Crank arm between a hobby servo and the link that raises a toy bulldozer's scoop.

- Datum: the centre of the knee pivot, a 3.2 mm pin.
- The servo's axis is 78.5 mm from the knee. Its horn offers two M3 threads, 60 and 72 mm from the knee, each 4 mm long and flush with the horn's flat face, in holes that are open behind. The screws are 6 mm long.
- The next link swings past, 4.7 mm clear of this part's outer face.
- Motion: about 62° back and forth.
- Worst load: the servo stalls at 0.4 N m.
- It should share the kit's 12 mm hole grid.
- Needed: 20,000 a year, for indoor use.

The crank mainly has to carry a moment in its own plane, so a flat strip will do. It is 84 x 12 x 1.5 mm, in aluminium 5052-H32, pierced and blanked in one stroke.

The 1.5 mm thickness suits the screws: 4.5 mm of a 6 mm screw is left, enough to fill a 4 mm thread.

At stall the force across the knee is 0.4 / 0.0785 = 5.1 N. The moment is greatest at the horn's outer screw, 60 mm away: 306 N mm. Through the hole there, the section has I = 1.5 x (12³ - 3.4³) / 12 = 211 mm⁴, so the stress is 306 x 6 / 211 = 9 MPa, far below yield.

Round 3.4 mm holes sit at 0, 48, 60 and 72 mm from the knee. A slot of the same width runs between centres at 12 and 36 mm.

CAD program (FreeCAD, mm):

```python
"""Slotted link. The origin is the knee's hole."""

import FreeCAD as App
import Part
from FreeCAD import Vector

PITCH = 12  # the kit's hole grid
HOLE = 3.4  # ISO 273 clearance for M3; shafts run in it too
FRAME_T = 1.5
FRAME_CORNER = 1
LINK_HOLES = 7
LINK_SLOT, LINK_ROUND_HOLES = (PITCH, 3 * PITCH), [k * PITCH for k in (0, 4, 5, 6)]  # from the knee

link = Part.makeBox(LINK_HOLES * PITCH, PITCH, FRAME_T, Vector(-PITCH / 2, -PITCH / 2, 0))
corners = [e for e in link.Edges if abs(e.BoundBox.ZLength - FRAME_T) < 0.01]
link = link.makeFillet(FRAME_CORNER, corners)

holes = [Part.makeCylinder(HOLE / 2, FRAME_T, Vector(x, 0, 0)) for x in LINK_ROUND_HOLES]

r = HOLE / 2
x0, x1 = LINK_SLOT
slot = Part.Wire([
    Part.LineSegment(Vector(x0, -r, 0), Vector(x1, -r, 0)).toShape(),
    Part.Arc(Vector(x1, -r, 0), Vector(x1 + r, 0, 0), Vector(x1, r, 0)).toShape(),
    Part.LineSegment(Vector(x1, r, 0), Vector(x0, r, 0)).toShape(),
    Part.Arc(Vector(x0, r, 0), Vector(x0 - r, 0, 0), Vector(x0, -r, 0)).toShape(),
])
holes.append(Part.Face(slot).extrude(Vector(0, 0, FRAME_T)))

link = link.cut(holes)

result = link
Part.show(result)
```
